A humanoid robot's upper body turns on a yaw drive in the pelvis and tilts on a roll drive above it. This piece joins the two outputs. Datum: centre of the yaw drive's output face, z up, robot facing -y.

- Yaw output, facing up at z = 0: 16 mm pilot, six M5 on a 40 mm circle, 4 mm pin at x = -20.
- Roll output, facing +y at y = 38, axis at z = 50: 12 mm pilot, six M4 on a 27 mm circle, 3 mm pin at z = 36.5.
- A cable comes up through the yaw drive's centre and must pass.
- The roll drive and its cradle swing ±25° in front of y = 38, and need all room above z = 13 there.
- Nothing may reach behind y = 57.
- Loads: 121 N·m about z; 63 N·m about y; 75 N·m about x, with the body's weight.
- 150 pieces a year.

The two faces stand at right angles, and the swinging drive fills the space between them. That leaves an L: a low foot on the yaw output and an upright cheek behind the roll output. I mill it from a 7075-T6 block in two set-ups, as 150 a year don't justify a forging die.

The foot is 8 mm thick and 54 mm wide, which keeps it 5 mm under the swinging parts. Its 16 mm centre bore takes the pilot and passes the cable.

The cheek is 11 mm thick and tapers from 54 mm at the foot to a 20 mm radius round the roll axis. Bending about x and twist about z load it most. Level with the lower pair of M4 screws about 27 mm of width is left. That gives 75,000 / (27 × 11² / 6) = 138 MPa in bending and 121,000 / (0.26 × 27 × 11²) = 142 MPa in shear, where the alloy bears about 500 and 290 MPa.

The inside corner between foot and cheek has a 5 mm fillet along its whole width. The foot bears 75,000 / (54 × 8² / 6) = 130 MPa there at peak, and a sharp corner would raise that about threefold, to some 390 MPa. That is under the yield point, but far over the alloy's fatigue strength of about 160 MPa, so the corner could crack in use. A 3 mm fillet would still raise it about 1.3 times, to 169 MPa. With 5 mm it is about 1.2 times, or 156 MPa, which is just under that strength. The fillet ends at z = 13, level with the M5 heads, so the swinging parts keep their room.

The M4 heads sink into 7 mm deep counterbores. That leaves 4 mm under them, and the cheek's back stays clear.

The model, in OpenSCAD:

```openscad
// Waist post.

$fn = 96;

WAIST_Z = 50;
LEAD_IN = 0.4;
DOWEL_PLAY = 0.03;  // ISO 2338
CLEARANCE = [[4, 4.5], [5, 5.5]];
COUNTERBORE = [[4, 7.8], [5, 9.4]];
FAR = 400;
eps = 0.01;

// output: thread, circle, dowel; pilot
LARGE = [5, 40, 4, 16];
MEDIUM = [4, 27, 3, 12];

WAIST_FACE = 38;  // y of the roll drive's output
YAW_GRIP = 8;
ROLL_GRIP = 4;

half = 27;
cheek = 11;
root = 5;  // the root's fillet keeps the corner from cracking, and ends under the swinging parts
foot = YAW_GRIP;
back = WAIST_FACE + cheek;

// A fit that runs deep along z, with a lead-in at z = 0.
module bore(d, deep) {
    rotate_extrude()
        polygon([
            [0, -eps],
            [d / 2 + LEAD_IN, -eps],
            [d / 2 + LEAD_IN, 0],
            [d / 2, LEAD_IN],
            [d / 2, deep + eps],
            [0, deep + eps]
        ]);
}

module hole(d, z0, z1) {
    translate([0, 0, z0])
        cylinder(d = d, h = z1 - z0);
}

// Clearance holes; in a piece thicker than the grip they are counterbored.
module clear_screws(m, circle_d, grip, thick) {
    for (k = [0:5])
        rotate([0, 0, 30 + k * 60])
            translate([circle_d / 2, 0, 0]) {
                hole(lookup(m, CLEARANCE), -eps, thick + eps);
                if (thick > grip)
                    hole(lookup(m, COUNTERBORE), grip, thick + eps);
            }
}

// Pilot bore, which passes the cable and its plug too, six screw holes and the one for the dowel.
module flange_seat(drive, grip, thick) {
    bore(drive[3], thick);
    clear_screws(drive[0], drive[1], grip, thick);
    translate([-drive[1] / 2, 0, 0])
        hole(drive[2] + DOWEL_PLAY, -eps, thick + eps);
}

module side() {
    offset(r = -root) offset(delta = root)
        polygon([
            [-24, 0],
            [back, 0],
            [back, FAR],
            [WAIST_FACE, FAR],
            [WAIST_FACE, foot],
            [-24, foot]
        ]);
}

module front() {
    hull() {
        translate([0, WAIST_Z])
            circle(r = 20);
        translate([-half, 0])
            square([2 * half, foot]);
    }
}

difference() {
    intersection() {
        rotate([90, 0, 90])
            linear_extrude(height = 2 * FAR, center = true)
                side();
        rotate([90, 0, 0])
            linear_extrude(height = 2 * FAR, center = true)
                front();
    }
    flange_seat(LARGE, YAW_GRIP, foot);
    translate([0, WAIST_FACE, WAIST_Z])
        rotate([-90, -90, 0])
            flange_seat(MEDIUM, ROLL_GRIP, cheek);
}
```
